The robot's waist needs a fixed stop on its base. Design the block that carries its two rubber-like buffers; we need 300 a year.

The datum is the middle of a slot's floor, X toward the waist axis (212 mm away), Z up. The slot is 72 mm long in X, 68 mm across, 7 mm deep, with 11 mm corner radii. Its floor has four M10 threads at X ±13, Y ±23.

Each buffer is 25 mm across and 10 mm thick, with an M6 stud 8 mm long. Their centres lie at X 6, Z 38, and their outer faces at Y ±20. A lug on the turning part, with its underside at Z 25, hits either one at 206 mm radius. It can come at the waist's full 130 degrees a second with the arm stretched out and loaded, about 50 kg m² about the waist axis, and the drive's peak of 990 N m pushes on with 4.8 kN.

The turning disc's rim passes at X 27, from Z 33 upward. Expect oil mist.

The blow is sideways and well above the floor, so the block is an upright post on a broad foot, milled from one piece of quenched and tempered 42CrMo4 and blackened.

The buffer faces and thickness leave 20 mm for the post. It is 48 mm long, which keeps 3 mm from the disc's rim. At its root the drive's push alone gives 4.8 kN × 26 mm / (48 × 20² / 6) = 39 MPa, low for this steel.

The blow is far harder. At 2.27 rad/s the arm brings ½ × 50 × 2.27² = 129 J, and if the buffer gives half its thickness, the drive adds 4.8 kN × 5 mm = 24 J. With a force that rises evenly, the peak is 2 × 153 J / 5 mm = 61 kN, and the root sees 61 kN × 26 mm / 3200 mm³ = 496 MPa. Plain C45 yields at some 300 MPa, so a post of it would bend. The 42CrMo4 is quenched and tempered to a yield of at least 650 MPa, 1.3 times what the root sees. It is bought in that state and milled so, and needs no hardening afterwards.

The foot is 67.9 mm wide in the 68 mm slot, so the slot's wall takes the thrust and the four M10 screws only hold the block down. The foot is 12 mm thick, and its flat flanks leave room for the screw heads beside the post. The heads reach Z 22, 3 mm under the lug.

One M6 thread goes right through the post and takes both studs: 16 mm of stud in 20 mm of steel. It lies 26 mm above the root, away from the highest bending.

The model, in build123d:

```python
"""Stop block, milled from 42CrMo4 bought quenched and tempered, with a yield of at least 650 MPa."""

import math
from typing import NamedTuple
from build123d import *

class Cut(NamedTuple):
    """A machined feature. The tool comes from `way`, and works from `start` to `end` along that axis."""
    kind: str  # face, pocket, bore, seat (H7), line_bore, spot, drill, ream, tap, slot, grooves, round_off (all outside an outline)
    way: str
    size: object  # a diameter, or an outline of (u, v, corner radius)
    start: float
    end: float
    at: tuple = ((0, 0),)
    tilt: tuple = (0, 0, 0)  # the sizes hold for the piece turned by these angles


def polar(radius, angle, about=(0, 0)):
    return about[0] + radius * math.cos(math.radians(angle)), about[1] + radius * math.sin(math.radians(angle))


def circle(diameter, count, first=0, about=(0, 0)):
    return [polar(diameter / 2, first + 360 * k / count, about) for k in range(count)]


def grid(width, height, about=(0, 0)):
    return [(about[0] + i * width / 2, about[1] + j * height / 2) for i, j in ((-1, -1), (1, -1), (1, 1), (-1, 1))]


def box(u0, u1, v0, v1, radius=0):
    return [(u0, v0, radius), (u1, v0, radius), (u1, v1, radius), (u0, v1, radius)]


def rect(width, height, radius=0, about=(0, 0)):
    return [(*p, radius) for p in grid(width, height, about)]


DRAFT = 1
LEAD_IN = 0.5
PITCH = {3: 0.5, 4: 0.7, 5: 0.8, 6: 1, 8: 1.25, 10: 1.5, 12: 1.75, 16: 2}
TAP_DRILL = {3: 2.5, 4: 3.3, 5: 4.2, 6: 5, 8: 6.8, 10: 8.5, 12: 10.2}
CLEAR = {3: 3.4, 4: 4.5, 5: 5.5, 6: 6.6, 8: 9, 10: 11, 16: 18}
RUN_OUT = 2  # pitches of drilled hole under a thread
STOP_SCREWS = grid(26, 46)
STOP_LONG, STOP_WIDE, STOP_FOOT, STOP_POST, STOP_HIGH = 48, 68, 12, 20, 53
BEAM = (156, 0)
MOUNT_REAR, RAIL_REAR, RAIL_FRONT, HEAD_REAR = 66, 108, 118, 134
COLLIMATOR_TOP = 44
FOCUS_TOP = -80
FOCUS_LOW = -160
WINDOW_LOW = -180
JET_TOP = -199
JET_LOW = -221
HEAD_FRONT = 32
COOLER_FACE = 190
DRAWER_WIDE = 29
DRAWER_FRONT = 3
BLOCKS = {"stop block": ((-STOP_LONG / 2, 0.05 - STOP_WIDE / 2, 0), (STOP_LONG / 2, STOP_WIDE / 2 - 0.05, STOP_HIGH)),
          "tool mount": ((MOUNT_REAR, -40, -38), (RAIL_REAR, 40, 38)), "tool rail": ((RAIL_REAR, -45, -95), (RAIL_FRONT, 45, 112)),
          "head saddle": ((RAIL_FRONT, -42, -64), (HEAD_REAR, 42, -28)), "collimator": ((124, -22, FOCUS_TOP), (188, 22, COLLIMATOR_TOP)),
          "cooler": ((178, -21, -60), (COOLER_FACE, 21, 38)), "focus block": ((124, -32, FOCUS_LOW), (188, HEAD_FRONT, FOCUS_TOP)),
          "window holder": ((130, -32, WINDOW_LOW), (182, HEAD_FRONT, FOCUS_LOW)),
          "glass drawer": ((BEAM[0] - DRAWER_WIDE / 2 + 0.1, -16, WINDOW_LOW + 1), (BEAM[0] + DRAWER_WIDE / 2 - 0.1, HEAD_FRONT + DRAWER_FRONT, FOCUS_LOW - 0.1)),
          "cross jet": ((130, 16.5, JET_LOW), (182, HEAD_FRONT, JET_TOP))}
STOP_CUTS = {"flanks": Cut("pocket", "+Z", rect(STOP_LONG + 24, 36, 11), STOP_HIGH, STOP_FOOT, circle(STOP_POST + 36, 2, 90)),
             "screws": Cut("drill", "+Z", CLEAR[10], STOP_FOOT, 0, STOP_SCREWS), "buffers": Cut("tap", "+Y", 6, STOP_POST / 2, -STOP_POST / 2 - 2, [(6, 38)])}


def spot(axis, at, level):
    """The point at (u, v) on the plane square to the axis: X takes (y, z), Y takes (x, z), Z takes (x, y)."""
    u, v = at[:2]
    return Vector({"X": (level, u, v), "Y": (u, level, v), "Z": (u, v, level)}[axis[-1]])


def toward(way):
    return spot(way, (0, 0), -1 if way[0] == "-" else 1)


def corners(outline):
    """For each corner: where its arc starts, its middle, where it ends, and its radius (negative if clockwise)."""
    found = []
    for k, corner in enumerate(outline):
        here, radius = Vector(corner[:2]), corner[2] if len(corner) > 2 else 0
        back, on = ((Vector(outline[i % len(outline)][:2]) - here).normalized() for i in (k - 1, k + 1))
        if not radius:
            found.append((here, here, here, 0))
            continue
        half = math.acos(back.dot(on)) / 2
        leg, rise = radius / math.tan(half), radius / math.sin(half) - radius
        found.append((here + back * leg, here + (back + on).normalized() * rise, here + on * leg, math.copysign(radius, on.cross(back).Z)))
    return [((a.X, a.Y), (m.X, m.Y), (b.X, b.Y), r) for a, m, b, r in found]


def sketch(axis, level, size, at=(0, 0)):
    """A circle of that diameter, or an outline with round corners, on the plane square to the axis."""
    if not isinstance(size, list):
        plane = Plane(spot(axis, at, level), x_dir=spot(axis, polar(1, 263), 0), z_dir=toward(axis[-1]))
        return Face(Wire.make_circle(size / 2, plane))
    bends = [[spot(axis, (p[0] + at[0], p[1] + at[1]), level) for p in c[:3]] for c in corners(size)]
    edges = []
    for before, (start, middle, end) in zip(bends[-1:] + bends, bends):
        if (start - before[2]).length > 1e-6:
            edges.append(Edge.make_line(before[2], start))
        if (end - start).length > 1e-6:
            edges.append(Edge.make_three_point_arc(start, middle, end))
    return Face(Wire(edges))


def rim(part, axis, level):
    """The edges that lie in one plane."""
    return [e for e in part.edges() if all(abs((e @ t).dot(toward(axis[-1])) - level) < 1e-4 for t in (0, 0.4, 1))]


def pad(axis, size, start, end, at=((0, 0),), parting=None, lean=DRAFT, edge=(0, 0), mode=Mode.ADD):
    """Extrudes a sketch from start to end, drafted away from the parting, with an edge radius at either end."""
    root = start if parting is None else parting
    face = sketch(axis, root, size)
    with BuildPart(mode=Mode.PRIVATE) as lump:
        for level in {start, end} - {root}:
            way = toward(axis[-1]) * math.copysign(1, level - root)
            prism = Solid.extrude(face, way * abs(level - root))
            walls = [f for f in prism.faces() if parting is not None and abs(f.normal_at().dot(way)) < 0.01]
            add(prism.draft(walls, Plane(face.center(), z_dir=way), lean) if walls else prism)
        for level, radius in zip((start, end), edge):
            if radius:
                fillet(rim(lump.part, axis, level), radius)
    lumps = [Pos(spot(axis, centre, 0)) * lump.part for centre in at]
    if mode != Mode.PRIVATE:
        add(lumps, mode=mode)
    return lumps[0]


def hollow(axis, size, start, end, at=((0, 0),), **shape):
    pad(axis, size, start, end, at, mode=Mode.SUBTRACT, **shape)


def spin(axis, profile, at=(0, 0), mode=Mode.ADD):
    """Revolves a profile of (radius, level, corner radius) about the axis through `at`."""
    plane = Plane(spot(axis, at, 0), x_dir=spot(axis, polar(1, 263), 0), z_dir=toward(axis[-1]))
    return revolve(plane * sketch("Y", 0, profile), Axis(plane.origin, plane.z_dir), mode=mode)


def drilled_to(cut):
    """Where the full diameter of a tapping drill ends."""
    return cut.end + math.copysign(RUN_OUT * PITCH[cut.size], cut.end - cut.start)


def reaming_drill(d):
    return round(d - 0.2, 1) if d < 13 else math.floor(2 * d - 0.4) / 2


def machine(cuts):
    """Takes the machined features off the piece in hand."""
    removed = []
    for cut in cuts:
        down = math.copysign(1, cut.end - cut.start)
        with BuildPart(mode=Mode.PRIVATE) as chips:
            if cut.kind == "tap":
                r, core, floor = cut.size / 2, TAP_DRILL[cut.size] / 2, drilled_to(cut)
                spin(cut.way, [(0, cut.start), (r, cut.start), (r, cut.end), (core, cut.end), (core, floor), (0, floor + down * core * math.tan(math.radians(20)))])
            elif cut.kind == "ream":
                r, core, reamed, floor = cut.size / 2, reaming_drill(cut.size) / 2, cut.end + down * 0.8, cut.end + down * 1.5
                spin(cut.way, [(0, cut.start), (r, cut.start), (r, reamed), (core, reamed), (core, floor), (0, floor + down * core * math.tan(math.radians(20)))])
            elif cut.kind == "seat":
                r = cut.size / 2
                spin(cut.way, [(0, cut.start), (r + LEAD_IN, cut.start), (r, cut.start + down * LEAD_IN), (r, cut.end), (0, cut.end)])
            elif cut.kind == "round_off":
                pad(cut.way, 600, cut.start, cut.end)
                hollow(cut.way, cut.size, cut.start, cut.end)
            else:
                pad(cut.way, cut.size, cut.start, cut.end)
        removed += [Rot(*cut.tilt).inverse() * Pos(spot(cut.way, p, 0)) * chips.part for p in cut.at]
    if removed:
        add(removed, mode=Mode.SUBTRACT)


block = "stop block"
cuts = STOP_CUTS

(x0, y0, z0), (x1, y1, z1) = BLOCKS[block]
with BuildPart() as piece:
    pad("Z", box(x0, x1, y0, y1), z0, z1)
    machine(cuts.values())

result = piece.part
```
